A vacuum gripper hangs on a stem and tilts up to 20 degrees either way, so that it can lie flat on a carton. Wanted is the journal that it tilts on, one per gripper, 100 a year.

- The stem ends in a tongue 14 mm thick. A PTFE-lined steel bush is pressed into it, 12 mm bore and 12 mm long.
- Two steel hangers on the gripper stand either side of the tongue. An M8 bolt through an 8.5 mm hole in each draws them together with up to 8 kN.
- The tongue must stay free between the hangers, with about 0.5 mm on each side.
- The joint carries up to 1,550 N for a moment in a hard stop.
- It runs dry, indoors, and gets no care. The lining must not be scratched by rust or a rough surface.

The bolt has to be tight and the joint free. A sleeve over the bolt, longer than the tongue is thick, settles both: the hangers clamp the sleeve, and the tongue swings on it.

Its length is 15 mm, 1 mm more than the tongue. Outside it measures 11.95 mm, which gives 0.05 mm of play in the bush. The 8.2 mm bore passes the M8 bolt closely.

Stainless 303 turns well and needs no coating that could flake or rust into the PTFE. Plain turning leaves about Ra 1.6 µm, too rough for the lining, so the outside is polished to Ra 0.4 µm after turning; the 11.95 mm is its size once polished. In the bush the worst load is 1,550 N / (12 x 12 mm) = 11 MPa, low for such a lining.

The clamp force is the harder case. Between the hangers' 8.5 mm holes and the sleeve's 0.3 mm chamfers, each end bears on 44 mm², so 8 kN gives 180 MPa. The bolt should not be tightened beyond that. The chamfers also lead the sleeve into the bush without cutting the lining.

The part in CadQuery (millimetres):

```python
"""Pivot sleeve. The bolt clamps it between the hangers, which so stay clear of the tongue."""

import cadquery as cq

TONGUE = 14
HANGER_GAP = TONGUE + 1
PIVOT_BUSH = (12, 14, 12)

r = PIVOT_BUSH[0] / 2 - 0.025  # as polished to Ra 0.4, for the bush's PTFE lining

result = (
    cq.Workplane("XY")
    .circle(r)
    .extrude(HANGER_GAP)
    .faces("<Z or >Z")
    .edges()
    .chamfer(0.3)
    .cut(cq.Workplane("XY").circle(4.1).extrude(HANGER_GAP))
)
```
